- Protects the two left propellers of a 71 g racing quadcopter and carries its left landing feet.
- Datum: middle of the motors, top of the metal truss; x left, y aft, z up, in mm.
- Propellers: 40 across at (26.5, ±26.5), blades near z -11.8. A vertical 25 mm post must touch the craft before a propeller.
- Upright M1.6 screws with 3 mm heads, 63 N each. At (9.8, -30.6) it sits on a post at z 3.9, at (13.3, 35.8) at z 2.3; both have a 3.0 pilot standing 0.7 proud. The rear post is soft: its pilot is a metal spacer, whose top at z 3.0 must take the screw's load. At (18, 0) it sits on the truss, which ends at x 20.6.
- The craft's belly is at z -14.6 and should clear the ground by 5 or more.
- Landing: 3.5 N up at each foot.
- A 4 mm aerial, 25 long, is taped beneath, clear of the truss.
- The battery's cradle, which bears the rear post, stands inboard, to x 9.66 where the guard passes it. Within y ±3.1 its bridge reaches out under the guard to x 14.8, and the guard holds it down: 6.5 N up when the pack is thrown.
- Room: x to 65, y ±57.
- 6,000 a year.

One frame has to sit on the truss, shield blades 12 mm lower and reach the ground. A flat frame drooping 25 degrees does this with short feet: its side rail comes down to blade height.

Polycarbonate bends far before it breaks, and a flat frame moulds in a simple two-part tool. It is 2.4 mm thick, with a bumper and a foot at each outer corner. The feet leave 9 mm under the belly.

The cross bar is 3.8 mm wide. If it alone carried both feet, it would see 7 x 24.8 / 3.65 = 48 MPa, against about 60 at yield. Nearer the screw a haunch makes it deeper. The aerial lies under this bar.

Level soles meet the two posts, and level pockets seat the screw heads. The upright holes lean in the mould, so each is narrowest just under its seat and opens both ways; it draws without slides.

The model, in CadQuery:

```python
"""Left guard, modelled flat in its own axes: the origin lies on its upper face, at (19, 0, 3) on the craft, and WING leans it 25 degrees about y into its place."""

import math
import cadquery as cq

FRONT_SCREW, REAR_SCREW = (9.8, -30.6), (13.3, 35.8)
BOARD_PITCH = 25.5  # the 25.5 x 25.5 whoop board pattern, standing on its corner
BOARD_R = BOARD_PITCH / math.sqrt(2)
MID_SCREW = (BOARD_R, 0)
SCREW_HOLE = 1.7
CROSS_END = 20.6
DROOP, WING_AT, GUARD_T = 25, (19, 3), 2.4
GUARD_EDGE = [(7.4, -28.6, 1), (7.4, -36.4, 3), (18.6, -51.2, 1.5), (38.7, -48.4, 4), (54, -38, 1), (48.2, 0, 20),
              (53.7, 39, 1), (37.8, 50.3, 4), (18.8, 51.2, 5), (10.7, 41.8, 4), (10.7, -26.6, 1)]
FRONT_WINDOW = [(12.9, -6.5, 2), (14.2, -3.4, 1), (21, -3.1, 5), (27, -1.9, 5), (45.4, -1.9, 3), (51.2, -36.6, 1),
                (38.3, -46, 3), (19, -45.9, 2), (12.9, -39.3, 3)]
REAR_WINDOW = [(12.9, 6.5, 2), (14.2, 3.4, 1), (21, 3.1, 5), (27, 1.9, 5), (45.5, 1.9, 3), (50.8, 37.8, 1),
               (37, 47.9, 3), (19.8, 48.1, 2), (17.6, 45, 2), (17.6, 34.8, 2), (12.9, 31, 1)]
GUARD_ROUND = 0.4
SEAT_DEPTH, HEAD_POCKET = 0.6, 3.3
THROAT = 0.6  # a screw's hole is narrowest just under its seat, which is whole all round
SADDLE = (15, 21.6, 5)  # the flat pad at the middle screw: from, to, width
HAUNCH_END, HAUNCH_W = 26.2, 3  # from the saddle the cross bar tapers down to its plain depth
COVE_AT, COVE_R = 21.3, 1.2  # where its underside leaves the truss
POST_TOPS = {FRONT_SCREW: 3.9, REAR_SCREW: 2.3}  # level seats of the guards
SOLE_D, SPIGOT_D, SPIGOT_H = 5.2, 3, 0.7  # a sole under the guard, with a socket for the post's spigot or spacer
REAR_PAD, REAR_PAD_UP = [(11.3, 30.6, 0.6), (17.1, 35.2, 1.5), (17.1, 44.6, 1), (15.4, 46, 1), (11.3, 41, 2)], 1.1
BUMPER_AT = ((54.4, -36.4), (53.7, 37.4))
BUMPER = [(-3.6, -3.4), (-0.2, -4.4), (4, -0.8), (4, 1.6), (-0.4, 4.4), (-2.2, 3.8), (-3.8, 0.6)]  # the rear left one, about its middle
BUMPER_UP, BUMPER_DOWN = 1.2, 3.1
FOOT_OUT, FOOT_DOWN, FOOT_R, FOOT_ROOT = 1.5, 9.4, 0.9, 1.8
DRAFT = 1.5
COS, SIN, TAN = (f(math.radians(DROOP)) for f in (math.cos, math.sin, math.tan))
WING = cq.Location((WING_AT[0], 0, WING_AT[1]), (0, DROOP, 0))
CRAFT = cq.Plane(WING.inverse)  # the craft's level plane, in the guard's own axes


def wing_z(x):
    """Height of a guard's upper face."""
    return WING_AT[1] - (abs(x) - WING_AT[0]) * TAN


def along_wing(x, z=None):
    """The guard's own x for a place on the craft; on its upper face, if no height is given."""
    return (x - WING_AT[0]) * COS - ((wing_z(x) if z is None else z) - WING_AT[1]) * SIN


def seat_z(screw):
    return wing_z(screw[0]) - SEAT_DEPTH


def rounded(corners):
    """A polygon of (x, y, radius)."""
    points = [c[:2] for c in corners]
    outline = cq.Sketch().polygon(points + points[:1])
    for x, y, r in corners:
        if r:
            outline = outline.reset().vertices(cq.selectors.NearestToPointSelector((x, y, 0))).fillet(r)
    return outline.reset()


def along_y(corners, reach):
    """The prism of a section (x, z, radius) on the craft, reaching equally far to both sides."""
    plane = cq.Plane(CRAFT.origin, CRAFT.xDir, cq.Vector(0, -1, 0))
    return cq.Workplane(plane).placeSketch(rounded(corners)).extrude(reach, both=True)


def wing_outline(corners):
    return rounded([(along_wing(x), y, r) for x, y, r in corners])


def leaning_slot(screw, low, high, d):
    """The opening, square to the guard, that lets an upright d pass between two heights."""
    a, b = along_wing(screw[0], low), along_wing(screw[0], high)
    return cq.Workplane("XY", origin=((a + b) / 2, screw[1], -8)).slot2D(abs(b - a) + d, d).extrude(16)


def level_slab(low, high, x0=-10, x1=70):
    """A slab that lies level on the craft, in the guard's own axes."""
    return (
        cq.Workplane(CRAFT)
        .workplane(offset=low)
        .moveTo((x0 + x1) / 2, 0)
        .box(x1 - x0, 140, high - low, centered=(True, True, False))
    )


def head_pockets():
    """For each screw a level seat sunk into the guard."""
    return [leaning_slot(screw, seat_z(screw), seat_z(screw) + sunk, HEAD_POCKET).intersect(level_slab(seat_z(screw), seat_z(screw) + 5))
            for screw, sunk in ((FRONT_SCREW, 1.3), (MID_SCREW, 1.3), (REAR_SCREW, 1.3 + REAR_PAD_UP))]


def funnel(screw, d, start, end):
    """Round at one height; toward the other it keeps one wall upright and opens the other square to the guard, so that it draws."""
    x, y = screw
    lean = (end - start) * TAN
    way = math.copysign(0.01, lean)
    reach, width = lean + way, d + 0.1
    return (
        cq.Workplane(CRAFT)
        .workplane(offset=start)
        .moveTo(x + way / 2, y)
        .slot2D(abs(way) + 0.02 + d, d)
        .workplane(offset=end - start)
        .moveTo(x + reach / 2, y)
        .slot2D(abs(reach) + 0.02 + width, width)
        .loft(ruled=True)
    )


def screw_holes():
    """The halves of the screws' holes above and below their throats; with the lower ones, the sockets for the posts."""
    upper, lower = [], [funnel(screw, SPIGOT_D + 0.1, top + SPIGOT_H, top - 1) for screw, top in POST_TOPS.items()]
    for screw in (FRONT_SCREW, MID_SCREW, REAR_SCREW):
        throat = seat_z(screw) - THROAT
        upper.append(funnel(screw, SCREW_HOLE, throat, seat_z(screw)))
        lower.append(funnel(screw, SCREW_HOLE, throat, POST_TOPS.get(screw, -SPIGOT_H) + SPIGOT_H))
    return upper, lower


def sole(screw):
    """A wedge under the guard that makes its underside level round a screw."""
    centre = (along_wing(screw[0], POST_TOPS[screw]), screw[1], -GUARD_T)
    return (
        cq.Workplane(cq.Plane(centre, (1, 0, 0), (0, 0, -1)))
        .circle(SOLE_D / 2)
        .extrude(3, taper=DRAFT)
        .intersect(level_slab(POST_TOPS[screw], 10))
    )


def saddle():
    """The level pad at the middle screw, and the haunch that carries its depth out into the cross bar."""
    start, end, width = SADDLE
    top = seat_z(MID_SCREW)
    plan = [(along_wing(start, 0), width / 2, 0.8), (along_wing(end, top), width / 2, 0), (along_wing(HAUNCH_END), HAUNCH_W / 2, 0)]
    section = [(0, 0, 0), (0, top, 0), (end, top, 1.5), (HAUNCH_END, wing_z(HAUNCH_END) - 0.05, 0), (HAUNCH_END - 1, -1, 0), (end, 0, 0)]
    return (
        cq.Workplane("XY", origin=(0, 0, -6))
        .placeSketch(rounded(plan + [(x, -y, r) for x, y, r in reversed(plan)]))
        .extrude(10)
        .intersect(along_y(section, 5))
    )


def bumper(at):
    """A corner lump with its foot."""
    way = math.copysign(1, at[1])

    def section(z, size):
        return rounded([(size * x, size * way * y, 1.2 * size) for x, y in BUMPER]).moved(cq.Location((0, 0, z)))

    lump = (
        cq.Workplane("XY", origin=(along_wing(at[0]), at[1], 0))
        .placeSketch(section(BUMPER_UP, 0.8), section(BUMPER_UP - 0.8, 0.98), section(-GUARD_T / 2, 1), section(-BUMPER_DOWN, 0.9))
        .loft(ruled=True)
    )
    mid = FOOT_R * math.sqrt(0.5)
    foot = (
        cq.Workplane("XZ", origin=(along_wing(at[0]) + FOOT_OUT, at[1], 0))
        .moveTo(0, 0.2 - BUMPER_DOWN)
        .lineTo(FOOT_ROOT, 0.2 - BUMPER_DOWN)
        .lineTo(FOOT_R, -FOOT_DOWN)
        .threePointArc((mid, -FOOT_DOWN - mid), (0, -FOOT_DOWN - FOOT_R))
        .close()
        .revolve(360, (0, 0, 0), (0, 1, 0))
    )
    return lump.union(foot)


def make_left_guard():
    windows = cq.Workplane("XY").placeSketch(wing_outline(FRONT_WINDOW), wing_outline(REAR_WINDOW)).extrude(-GUARD_T)
    guard = cq.Workplane("XY").placeSketch(wing_outline(GUARD_EDGE)).extrude(-GUARD_T).cut(windows)
    guard = guard.faces(">Z").edges().fillet(GUARD_ROUND)
    pad = cq.Workplane("XY", origin=(0, 0, -1)).placeSketch(wing_outline(REAR_PAD)).extrude(1 + REAR_PAD_UP)
    guard = guard.union(pad).faces(">Z").edges().fillet(GUARD_ROUND)
    for piece in (saddle(), sole(FRONT_SCREW), sole(REAR_SCREW), *[bumper(at) for at in BUMPER_AT]):
        guard = guard.union(piece)
    cove = [(CROSS_END - 3, 0, 0), (COVE_AT, 0, COVE_R), (COVE_AT + 3, -3, 0), (CROSS_END - 3, -3, 0)]
    guard = guard.cut(along_y(cove, 6))
    for openings in (head_pockets(), *screw_holes()):
        for opening in openings:
            guard = guard.cut(opening)
    return guard


result = make_left_guard()
```
